This floor plate carries a 70 kg hospital robot, in the wet, inside a cover of 280 mm radius at the back and 262 mm half width. At the front the bumper's inner parts lie at 279 mm radius and move 8 mm backward when it is hit. From its centre (x across, y backward, mm) it takes wheels 165 x 46 at x ±200 and the 40 x 44 lugs of their carriers at x ±146, all moving ±10 vertically; guide posts with 9 mm spigots at (±146, ±38); M8 pillars at (±100, ±100); castors at (±120, ±200), turned to the centre, M6 on 48 x 48; and 14 mm drains at (88, 30) and (150, 110). Smaller units, 200 sets a year, need M6 at (±85, -245), (±62, 243) and radius 256, 0, ±63, ±117, ±169° from front; M4 at (±50, -172), (±62, -206), (±112, 57), (±112, 83) and radius 258, ±135, ±161°; and M3 pairs 50 apart, with a lead hole each, at radius 237, ±14, ±50°, and 241, 180°.

Everything bolts to this plate, so it should be stiff, heavy and flat. I take 8 mm mild steel, laser cut, then drilled, reamed and tapped in a jig. It weighs about 12 kg, which keeps the robot's weight low, and 8 mm gives an M6 screw up to eight turns without nuts.

The outline follows the cover 10 mm inside it. At the front only 1 mm is left when the bumper is pressed in, so the plate must not grow there. Each wheel opening is 56 x 179, which leaves 5 mm beside the tyre and 7 mm at its ends. An 84 x 50 opening for carrier and shaft runs into it. Outside each wheel a strip of 24 mm remains at the axle.

The four post holes are reamed to 9 H7 and held within 0.09 mm, because they set the pitch on which the carriers slide. The pillars get 9 mm clearance holes, the drains 16 mm and the sensor leads 8 mm. Powder coat, with the fits and threads masked, keeps disinfectant off the steel.

CAD program (build123d, mm):

```python
"""Base plate."""

import math
from build123d import *

WALL = 3
CHASSIS_ROWS = [(50, 284, 266), (130, 280, 262), (206, 271, 254)]
SIDE_CENTRE = 300  # the side arcs are struck from so far beyond the axis
CREASE_R = 40
BEZEL_LUG = (45.5, -257)
BAND_SCREW_ANGLES = (135, 161, 199, 225)
WHEEL_D = 165
WHEEL_W = 46
TRACK = 400
GUIDE_X = 146
GUIDE_Y = 38
GUIDE_HOLE = 9
LUG_L = 44
ROLL_Y = 70
ROLL_MOUNT_X = 112
EYE_PITCH = 26
CASTOR_X, CASTOR_Y = 120, 200  # as far out as they can swivel
GLIDE_ANGLES = (0, 63, 117, 169, 191, 243, 297)
GLIDE_R = 256
SLIDE_SCREW = (85, -245)
BLOCK_Y = -206
BLOCK_SCREW_X = 62
PLATE_Z, PLATE_T, PLATE_R, PLATE_HALF = 70, 8, 270, 252
PILLAR_XY = 100
BRACKET_HOLE = 22
BRACKET_GAP = 0.3
PAN_STUD, PAN_SCREW = (50, -172), (62, 243)  # the battery pan's nose goes under two studs, and two thumb screws hold its tail
DRAIN_AT = (88, 30)
DRAIN_D = 14
DROP_SPOTS = [(-50, 240), (-14, 240), (14, 240), (50, 240), (180, 244)]
WEDGE_EAR = 3
WEDGE_PITCH = 50
GUTTER_PIPE_AT = (150, 110)
CASTOR_HX = 48  # bolt holes apart, along the castor's top plate
CASTOR_HY = 48  # bolt holes apart, along its width


def sin(degrees):
    return math.sin(math.radians(degrees))


def cos(degrees):
    return math.cos(math.radians(degrees))


SIDES = (-1, 1)


def barrel_corner(radius, half):
    """The angles from the front at which the front arc ends and the side arc begins."""
    a, b = radius - CREASE_R, half + SIDE_CENTRE - CREASE_R
    x = (b * b - a * a - SIDE_CENTRE**2) / (2 * SIDE_CENTRE)
    y = math.sqrt(a * a - x * x)
    return math.degrees(math.atan2(x, y)), math.degrees(math.atan2(x + SIDE_CENTRE, y))


def barrel(radius, half, inset=0, plane=Plane.XY):
    """The plan of the base: round at front and back, flatter at the sides."""
    first, second = barrel_corner(radius, half)
    x, y = (radius - CREASE_R) * sin(first), (radius - CREASE_R) * cos(first)
    arcs = []
    for s, turn in ((1, 0), (-1, 180)):
        for centre, r, start, end in (((0, 0), radius, -first, first), ((x, -y), CREASE_R, first, second),
                                      ((-SIDE_CENTRE, 0), half + SIDE_CENTRE, second, 180 - second), ((x, y), CREASE_R, 180 - second, 180 - first)):
            arcs.append(Edge.make_three_point_arc(*[(s * centre[0] + (r - inset) * sin(a + turn), s * centre[1] - (r - inset) * cos(a + turn)) for a in (start, (start + end) / 2, end)]))
    return plane * Face(Wire(arcs))


def row_at(rows, z):
    """Radius and half width at height z, on the line or parabola through the rows."""
    return [sum(row[k] * math.prod((z - other[0]) / (row[0] - other[0]) for other in rows if other is not row) for row in rows) for k in (1, 2)]


BAND_BRACKET_R = row_at(CHASSIS_ROWS, PLATE_Z)[0] - WALL - BRACKET_GAP


def grid(pitch, centre=(0, 0)):
    """Two or four points at that pitch round a centre."""
    return sorted({(centre[0] + sx * pitch[0] / 2, centre[1] + sy * pitch[1] / 2) for sx in SIDES for sy in SIDES})


def corners(x, y):
    return grid((2 * x, 2 * y))


def polar(angle, radius, across=0):
    """The point at that angle from the front, moved sideways by across."""
    return radius * sin(angle) + across * cos(angle), -radius * cos(angle) + across * sin(angle)


CASTOR_PLATES = [Pos(x, y, PLATE_Z) * Rot(0, 0, math.degrees(math.atan2(y, x))) for x, y in corners(CASTOR_X, CASTOR_Y)]
CASTOR_SCREWS = [tuple((spot * Pos(p)).position)[:2] for spot in CASTOR_PLATES for p in grid((CASTOR_HX, CASTOR_HY))]
GLIDES, ROLL_MOUNTS = [polar(a, GLIDE_R) for a in GLIDE_ANGLES], grid((2 * ROLL_MOUNT_X, 0), (0, ROLL_Y))
PAN_STUDS, PAN_SCREWS, BEZEL_LUGS = (grid((2 * x, 0), (0, y)) for x, y in (PAN_STUD, PAN_SCREW, BEZEL_LUG))
WEDGE_SCREWS = grid((WEDGE_PITCH, 0), (0, WEDGE_EAR))
DROP_SCREWS = [polar(a, r - y, x) for a, r in DROP_SPOTS for x, y in WEDGE_SCREWS]
DROP_LEADS = [polar(a, r - back, across) for (a, r), (back, across) in zip(DROP_SPOTS, ((20, 0), (43, 0), (43, 0), (20, 0), (104, 84)))]
DRAINS = [DRAIN_AT, GUTTER_PIPE_AT]


def plate(outline, thick, holes):
    with BuildPart() as part:
        extrude(outline, thick, dir=(0, 0, 1))
        for d, spots in holes:
            with Locations(*spots):
                Cylinder(d / 2, 3 * thick, mode=Mode.SUBTRACT)
    return part.part


with BuildSketch() as outline:
    add(barrel(PLATE_R, PLATE_HALF))
    for s in SIDES:
        with Locations((s * TRACK / 2, 0)):
            RectangleRounded(WHEEL_W + 10, WHEEL_D + 14, 10, mode=Mode.SUBTRACT)
        with Locations((s * GUIDE_X, 0)):
            RectangleRounded(84, LUG_L + 6, 6, mode=Mode.SUBTRACT)

result = plate(outline.sketch, PLATE_T, [
    (6, CASTOR_SCREWS + grid((2 * SLIDE_SCREW[0], 0), (0, SLIDE_SCREW[1])) + PAN_SCREWS + GLIDES), (3, DROP_SCREWS),
    (4, PAN_STUDS + [p for mount in ROLL_MOUNTS for p in grid((0, EYE_PITCH), mount)]),
    (4, grid((2 * BLOCK_SCREW_X, 0), (0, BLOCK_Y)) + [polar(a, BAND_BRACKET_R - BRACKET_HOLE) for a in BAND_SCREW_ANGLES]),
    (GUIDE_HOLE, corners(GUIDE_X, GUIDE_Y)), (9, corners(PILLAR_XY, PILLAR_XY)), (DRAIN_D + 2, DRAINS), (8, DROP_LEADS)])
```
